The dust bin of a robot vacuum takes dirty air in through its floor and gives filtered air to a fan behind it. It holds 50 g of dust and must not spill when the robot is turned over. Owners lift it straight up and out.

Datum: body centre at the base's underside; x ahead, z up, mm.

- Base: round-ended slot 17.4 x 66 at x 8.5; supports at z 5.5.
- Bay: 66.8 x 106 about x 12; ribs on its sides leave 100.8 for the bin's rim.
- Lid: 66 x 100, rests at z 70, with a lip of 63.2 x 97.2 that reaches 4.5 down inside the rim; its side hooks catch 17 below.
- Filter: tray 76 wide, 56 high, thicker at the top, slid in from above. Its rear rim seals on the bin's rear wall and clicks under the outlet's edge.
- Fan seal: foam ring 46/30, centred at z 37, free face x -16.5, leaning 6° with its top rearward. It should be pressed 1.5, and rubbed little.

Airflow is 2.7 l/s. Yearly quantity: 100,000.

One ABS moulding with 1.3 mm walls holds the dust, the duct and the filter's rails. It is drawn upward, with one slide for the 30 mm outlet. The duct's funnel starts at z 5.5, with a straight collar below it and a 1.3 mm wall round it above. A funnel inside the collar would leave 3.3 mm of wall at z 5.5, which would sink and cool slowly.

The rear wall leans 6° like the seal. To press the foam by 1.5 mm it needs only the last 1.5 / tan 6° = 14 mm of travel, so the foam is rubbed only over that stretch. Two upright runners keep the wall clear until then.

A collar reaches down through the slot to the underside. Above it the duct narrows to about 400 mm², which speeds 2.7 l/s up to 6.7 m/s and carries crumbs upward. It opens forward from z 27, under a closed hood and away from the filter. Dust falling when the robot is turned over passes the hood and lands on the lid. But the hood alone would let the bin spill. It ends 0.6 mm behind the inside of the duct's front wall, as an overhang couldn't be drawn from the mould. When the robot is set upright again, some dust would drop through that strip, 48 mm long, and out through the base. With the robot's tail down the opening faces up and would take in more. So a flap closes the opening: L-shaped, moulded in 0.3 mm silicone, 50 mm wide, with legs of 9 and 12.6 mm. The short leg is glued on top of the hood with silicone adhesive, as common glues don't hold on silicone. Its bend lies level with the duct's front, so that the long leg rests on the wall beside and below the opening, down to z 25. The air pushes it open; what that costs in airflow is still to be tried.

About 90 cm³ lies below that opening, and 80 below the flap's edge, enough for 50 g of sand and crumbs. Fluff will fill it sooner. Ledges on both sides take the lid's hooks.

The model below is the ABS moulding alone; the flap is a piece of its own.

The part in FreeCAD (millimetres):

```python
"""Dust bin. x is from its middle, 12 ahead of the body's centre; z is from the base's underside."""

import math
import FreeCAD as App
import Part
from FreeCAD import Vector

DRAFT = 1
FINE_DRAFT = 0.6  # ribs, bosses and bores
RIB_T = 1.2
LEAD_IN = 0.3
SLOT_X, SLOT_L, SLOT_W = 8.5, 66, 17.4
BIN_X, BIN_L, BIN_W, BIN_R, BIN_FLOOR, BIN_TOP, BIN_T, BIN_DRAFT = 12, 66, 100, 8, 5.5, 70, 1.3, 0.75
BIN_LEAN = 6
BIN_KNEE = 65
RUNNER_Y = 33
DUCT_W, DUCT_FUNNEL, DUCT_SILL, DUCT_TOP, OUTLET_D = 8, 20, 27, 36, 30  # the duct narrows to 400 mm2 and opens forward under a hood
LEDGE = 1
LEDGE_H = 17
CATCH_W = 8
FILTER_W = 76
FILTER_H = 56
FILTER_FOOT = 2.6
FILTER_PLAY = 0.1
RAIL_TOP = 56
FAN_Z = 37


def tan(degrees):
    return math.tan(math.radians(degrees))


OUTLET_X = (BIN_TOP - BIN_KNEE) * tan(BIN_DRAFT) + (BIN_KNEE - FAN_Z) * tan(BIN_LEAN) - BIN_L / 2  # the bin's rear face on the fan's axis, from the bin's middle
FILTER_X = OUTLET_X + BIN_T + FILTER_PLAY + FILTER_FOOT + FILTER_H / 2 * (tan(BIN_LEAN) + tan(FINE_DRAFT))  # the frame's front face there


def block(length, width, z0, z1, obround=False, draft=DRAFT, at=(0, 0)):
    """A rectangular pad or pocket, or an obround along y. It has its full size at z0 and narrows towards z1."""
    inset = abs(z1 - z0) * tan(draft)
    x0, y0 = length / 2, width / 2
    x1, y1 = x0 - inset, y0 - inset
    if obround:
        y0 = y1 = (width - length) / 2
    if z1 < z0:
        x0, y0, z0, x1, y1, z1 = x1, y1, z1, x0, y0, z0
    solid = Part.makeWedge(-x0, z0, -y0, -y1, -x1, x0, z1, y0, y1, x1)
    solid = solid.rotated(Vector(0, 0, 0), Vector(1, 0, 0), 90)
    if obround:
        end = Part.makeCone(x0, x1, z1 - z0, Vector(0, y0, z0), Vector(0, 0, 1), 180)
        other_end = end.rotated(Vector(0, 0, 0), Vector(0, 0, 1), 180)
        solid = solid.multiFuse([end, other_end]).removeSplitter()
    return solid.translated(Vector(at[0], at[1], 0))


def across(profile, width):
    """A profile of (x, z), extruded evenly along y."""
    points = [Vector(x, -width / 2, z) for x, z in profile]
    return Part.Face(Part.makePolygon(points + points[:1])).extrude(Vector(0, width, 0))


def edges_at(shape, z):
    return [e for e in shape.Edges if all(abs(v.Z - z) < 0.01 for v in e.Vertexes)]


def bin_body(inset, low):
    """The bin's outside, or its room at that inset, from low up to the rim. The rear wall leans below the knee."""
    r = BIN_R - inset
    levels = []  # the four corner arcs at each height
    for z in (low, BIN_KNEE, BIN_TOP):
        taper = inset + (BIN_TOP - z) * tan(BIN_DRAFT)
        lean = max(BIN_KNEE - z, 0) * (tan(BIN_LEAN) - tan(BIN_DRAFT))
        rear, front = taper + lean - BIN_L / 2 + r, BIN_L / 2 - taper - r
        y = BIN_W / 2 - taper - r
        centres = [Vector(front, y, z), Vector(rear, y, z), Vector(rear, -y, z), Vector(front, -y, z)]
        levels.append([Part.makeCircle(r, c, Vector(0, 0, 1), 90 * i, 90 * i + 90) for i, c in enumerate(centres)])

    faces = []
    for i in range(4):
        for lower, upper in zip(levels, levels[1:]):
            faces.append(Part.makeRuledSurface(lower[i], upper[i]))
        starts = [arcs[i].Vertexes[-1].Point for arcs in levels]
        ends = [arcs[(i + 1) % 4].Vertexes[0].Point for arcs in levels]
        # the rear wall bends at the knee, the others are flat all the way up
        for a, b in ((0, 2), (1, 3)) if i == 1 else ((0, 3),):
            points = starts[a:b] + ends[a:b][::-1]
            faces.append(Part.Face(Part.makePolygon(points + points[:1])))
    for arcs in (levels[0], levels[-1]):
        edges = []
        for i in range(4):
            edges.append(Part.makeLine(arcs[i - 1].Vertexes[-1].Point, arcs[i].Vertexes[0].Point))
            edges.append(arcs[i])
        faces.append(Part.Face(Part.Wire(edges)))
    return Part.makeSolid(Part.makeShell(faces))


def duct_window():
    """The opening under the duct's hood. It faces forward, away from the filter. A silicone flap, glued on the hood, hangs over it."""
    face, top = SLOT_X - BIN_X + DUCT_W / 2 - 0.5, DUCT_TOP + BIN_T + 1
    return across([(face, DUCT_SILL), (face + 3, DUCT_SILL), (face + 3, top), (face - (top - DUCT_SILL) * tan(3), top)], SLOT_L - SLOT_W - 1)


floor, duct, straight = BIN_FLOOR + BIN_T, (SLOT_X - BIN_X, 0), SLOT_L - SLOT_W
mouth = SLOT_W - 1 - 2 * BIN_T
neck = mouth - 2 * BIN_FLOOR * tan(DRAFT)  # the top of the collar's bore, where the funnel starts
throat_z = BIN_FLOOR + (neck - DUCT_W) / 2 / tan(DUCT_FUNNEL)
funnel_w = neck + 2 * BIN_T / math.cos(math.radians(DUCT_FUNNEL))  # the funnel's outside there, for an even wall
rail_x, sill = FILTER_X - (FAN_Z - floor + 0.5) * tan(FINE_DRAFT), FAN_Z - FILTER_H / 2

room = bin_body(BIN_T, floor)
room = room.makeFillet(2.5 - BIN_T, edges_at(room, floor))
for side in (1, -1):  # rails and sill of the filter's pocket
    room = room.cut(block(16, 2.1, floor - 0.5, RAIL_TOP, draft=FINE_DRAFT, at=(rail_x - 5.9, side * (FILTER_W / 2 + FILTER_PLAY + 1.05))))
    room = room.cut(block(2.1, 5, floor - 0.5, RAIL_TOP, draft=FINE_DRAFT, at=(rail_x + 1.05, side * (FILTER_W / 2 - 0.3))))
    room = room.cut(block(4, RIB_T, floor - 0.5, sill, draft=0, at=(rail_x - 2, side * FILTER_W / 4)))
room = room.removeSplitter()

bin_ = bin_body(0, BIN_FLOOR)
bin_ = bin_.makeFillet(2.5, edges_at(bin_, BIN_FLOOR))
for side in (1, -1):
    # runners, which keep the wall off the gasket on the way down
    runner = block(10, 2.2, BIN_KNEE, BIN_FLOOR + 1, draft=FINE_DRAFT, at=(5.2 - BIN_L / 2, side * RUNNER_Y))
    corner = across([(0, BIN_FLOOR + 7), (0, BIN_FLOOR), (4, BIN_FLOOR)], 3)
    runner = runner.cut(corner.translated(Vector(-BIN_L / 2, side * RUNNER_Y, 0)))
    bin_ = bin_.fuse(runner)
    bin_ = bin_.fuse(block(CATCH_W + 1, LEDGE + 0.6, BIN_TOP, BIN_TOP - LEDGE_H, draft=BIN_DRAFT, at=(0, side * (BIN_W + LEDGE - 0.6) / 2)))
bin_ = bin_.cut(room).removeSplitter()

collar = block(SLOT_W - 1, SLOT_L - 1, BIN_FLOOR, 0, True, at=duct)  # collar through the base
collar = collar.makeChamfer(LEAD_IN, edges_at(collar, 0))
bin_ = bin_.fuse(collar)
bin_ = bin_.fuse(block(DUCT_W + 2 * BIN_T, straight + DUCT_W + 2 * BIN_T, floor, DUCT_TOP + BIN_T, True, at=duct))
bin_ = bin_.fuse(block(funnel_w, straight + funnel_w, BIN_FLOOR, throat_z + 1, True, DUCT_FUNNEL, duct))
bin_ = bin_.removeSplitter()
bin_ = bin_.cut(block(mouth, straight + mouth, 0, BIN_FLOOR, True, at=duct))  # straight through the collar
bin_ = bin_.cut(block(neck, straight + neck, BIN_FLOOR, throat_z + 0.5, True, DUCT_FUNNEL, duct))
bin_ = bin_.cut(block(DUCT_W, straight + DUCT_W, floor, DUCT_TOP, True, at=duct))
bin_ = bin_.cut(duct_window())
bin_ = bin_.cut(Part.makeCylinder(OUTLET_D / 2, 8, Vector(OUTLET_X - 4, 0, FAN_Z), Vector(1, 0, 0)))

result = bin_.removeSplitter()
Part.show(result)
```
